Switchboard staff must be able to read the current, voltage, breaking capacity and standard of a 1600 A circuit breaker from the front throughout its life, in air at 40 °C and with occasional wiping; 2,000 a year are needed. The data sit in a recess of the glass-polyester cover, 60.5 mm wide, 93.2 mm high and 0.6 mm deep, with 1 mm corner radii. A deeper pocket starts 74.2 mm below the recess's upper edge and must stay uncovered.

The label has to lie flat, stay on and stay legible. I cut it from self-adhesive polyester film with a steel rule, a cheap tool that suits 2,000 plain rectangles a year. Polyester film keeps its size at 40 °C and can be wiped.

A blank film would tell the staff nothing, and print on its face would lie under every wipe. Before the label is cut, I therefore have the current, voltage, breaking capacity and standard printed on it in characters 3 mm high: 1600 A, 690 V, 33.5 kA and IEC 60947-2. They go in reverse on the back of clear film, with a white ground and the adhesive behind them, so that a cloth touches only the polyester and never the ink.

It measures 59 × 73 mm. That leaves 0.75 mm at each side of the recess, enough to place it by hand without an edge climbing the wall. With 0.7 mm left above it, its lower edge stops 0.5 mm short of the pocket, so the whole back is supported.

Film of 0.125 mm, ink of 0.025 mm and adhesive of 0.05 mm make the label 0.2 mm thick, in a recess of 0.6 mm. Its face therefore lies 0.4 mm below the cover, where a cloth is less likely to catch the edge. The corners have a 1.5 mm radius, since sharp ones peel first.

The part in build123d (millimetres):

```python
"""Rating label."""

from build123d import *

RATING_SIZE = (59, 73)
FILM = 0.2  # clear polyester with the data printed in reverse on its back, a white ground and adhesive
CUT = Mode.SUBTRACT


def outline(corners):
    """A face through corners (x, y) or (x, y, radius)."""
    with BuildSketch() as sketch:
        Polygon(*[c[:2] for c in corners], align=None)
        for x, y, r in (c for c in corners if len(c) == 3):
            fillet(sketch.vertices().sort_by_distance((x, y, 0))[0], r)
    return sketch.sketch


def oblong(w, h, r):
    return [(-w / 2, -h / 2, r), (w / 2, -h / 2, r), (w / 2, h / 2, r), (-w / 2, h / 2, r)]


corners = oblong(*RATING_SIZE, 1.5)
t = FILM
holes = ()

with BuildPart() as part:
    with BuildSketch():
        add(outline(corners))
        for at, d in holes:
            with Locations(at):
                Circle(d / 2, mode=CUT)
    extrude(amount=t, dir=(0, 0, 1))

result = part.part
```
